The rising mast of a disinfection robot needs a smooth outer skin, 180 mm across, that slides 620 mm through a soft wiper ring. Measured down from the top of the mast's 176.8 mm end disc, four M4 threads point outward at 4 mm, at 45, 135, 225 and 315 degrees. Three lamps behind the skin, at 0, 120 and 240 degrees, need the full mouth of their troughs open; each mouth is 58.6 degrees wide, and a curved guard 480 mm high, centred at 283 mm, must come out through it. Fin tips inside reach a radius of 88 mm. With the mast fully up, the wiper's underside lies at 636 mm, and a slide plate begins at 648 mm. It meets ultraviolet light, peroxide fog and hands, but no real load. 300 are needed yearly.

This is a thin cylinder with large windows, so I cut it flat by laser and roll it. At the windows only 156 mm of the height is left to bend, and the sheet would kink there, so the cut-outs stay in on small tabs until it is rolled. Then they come out and all edges are smoothed, before anodising. Sheet of 5052-H32, 1.5 mm thick, rolls well, and anodising protects it from peroxide. The inside radius becomes 88.5 mm, half a millimetre clear of the fins.

The length follows from the top of the stroke. At 638 mm the lower edge still stands 2 mm below the wiper, so the wiper never snaps in under it, and 10 mm remain to the slide plate.

Each window is 58.6 degrees by 482 mm. That bares the trough's full width and gives the guard 1 mm at top and bottom. The struts between windows are about 96 mm wide, which keeps the tube round.

I leave the seam open by 0.3 mm instead of welding it, since the disc and four screws hold the shape at the top. Below them only the rolling does, so before fitting the free seam may gape 1 mm at most, which adds 0.2 mm to the diameter. The seam lies at 180 degrees, in the middle of a strut. The four holes are 4.5 mm, so the screws can settle.

The part in CadQuery (millimetres):

```python
"""Mast sleeve. z is the height above the floor with the mast down; the end disc's top lies at z = 1183."""

import cadquery as cq

BAYS = (0, 120, 240)
MAST_R = 90
HEAD_Z = 1183
MAST_CAP_T, SLEEVE_T, SLEEVE_Z, SLEEVE_SCREWS = 8, 1.5, 545, (45, 135, 225, 315)
MAST_TUBE_Z = 900
MAST_WINDOW = (58.6, 482)
CLEARANCE = {3: 3.4, 4: 4.5, 5: 5.5, 6: 6.6, 8: 9}

SLEEVE_ARC = 359.8


def curved_wall(r, thickness, arc, height, middle=0):
    """Part of an upright tube, evenly to each side of +x."""
    return (
        cq.Workplane("XZ")
        .moveTo(r - thickness / 2, middle)
        .rect(thickness, height)
        .revolve(arc, (0, 0, 0), (0, 1, 0))
        .rotate((0, 0, 0), (0, 0, 1), -arc / 2)
    )


opening = curved_wall(MAST_R + 1, SLEEVE_T + 2, *MAST_WINDOW, MAST_TUBE_Z)
screw_hole = (
    cq.Workplane("YZ", origin=(MAST_R + 1, 0, HEAD_Z - MAST_CAP_T / 2))
    .circle(CLEARANCE[4] / 2)
    .extrude(-(SLEEVE_T + 2))
)

sleeve = curved_wall(MAST_R, SLEEVE_T, SLEEVE_ARC, HEAD_Z - SLEEVE_Z, (HEAD_Z + SLEEVE_Z) / 2)
for bay in BAYS:
    sleeve = sleeve.cut(opening.rotate((0, 0, 0), (0, 0, 1), bay))
for angle in SLEEVE_SCREWS:
    sleeve = sleeve.cut(screw_hole.rotate((0, 0, 0), (0, 0, 1), angle))

result = sleeve
```
